Two curved tubes of a pendant's frame pass close to its upper hub, and each needs one short link to it. From the hub's vertical axis: the hub's outside is at 24.5 mm, its wall is 3 mm thick and it is hollow behind. The tube's axis is at 38 mm; the tube is 15 mm across with a 1 mm wall. Both have a 6.1 mm hole on the same horizontal line.

In the worst case the tube pulls on the link with 128 N downward and 107 N outward, both at the tube's axis.

The tube's top is closed. Hot air from torch brazing, and later the plating liquor, must be able to escape from it into the hub. The frame is mild steel and the link is visible, so it should look like an ornament. Yearly need: 3,000.

The gap between hub and tube is 38 − 7.5 − 24.5 = 6 mm. I fill it with a bead, 9 mm across at its ends and 10.8 mm in the middle, and put a 6 mm peg on either side. It is turned from mild steel in one chucking and brazed in, with 0.1 mm of play in the holes.

The hub's peg is 3 mm long and ends flush with the inside of the wall. The tube's peg is 2.5 mm long, so it passes right through the 1 mm wall. The bead's shoulders set the distance, and no jig has to.

A 3 mm bore runs from end to end and vents the tube into the hub.

The peg at the hub's face is the weak section: 128 N × 13.5 mm / 19.9 mm³ = 87 MPa in bending, plus 107 / 21 mm² = 5 MPa of pull. Mild steel yields at 235 MPa.

The model, in OpenSCAD:

```openscad
// Spacer, drawn upright: z = 0 is the hub's outside, 24.5 mm from its axis, and +z points outward to the tube.

$fn = 96;

ARM_Y = 38;
ARM_D = 15;
PEG_D = 6;
VENT_D = 3;
HUB_R = 24.5;
SPACER_L = ARM_Y - ARM_D / 2 - HUB_R;
SPACER_R = 4.5;
BULGE_R = 5.5;
BULGE = BULGE_R - sqrt(pow(BULGE_R, 2) - pow(SPACER_L / 2, 2));

BULGE_A = asin(SPACER_L / 2 / BULGE_R); // half the angle of the bulge's arc
BULGE_STEPS = 24;
eps = 0.01;

module profile() {
    polygon(concat(
        [[0, -3], [PEG_D / 2, -3], [PEG_D / 2, 0]],
        [for (i = [0 : BULGE_STEPS])
            let (a = BULGE_A * (2 * i / BULGE_STEPS - 1))
            [SPACER_R + BULGE - BULGE_R + BULGE_R * cos(a),
             SPACER_L / 2 + BULGE_R * sin(a)]],
        [[PEG_D / 2, SPACER_L], [PEG_D / 2, SPACER_L + 2.5], [0, SPACER_L + 2.5]]
    ));
}

module spacer() {
    difference() {
        rotate_extrude() profile();
        translate([0, 0, -3 - eps])
            cylinder(d = VENT_D, h = SPACER_L + 5.5 + 2 * eps);
    }
}

spacer();
```
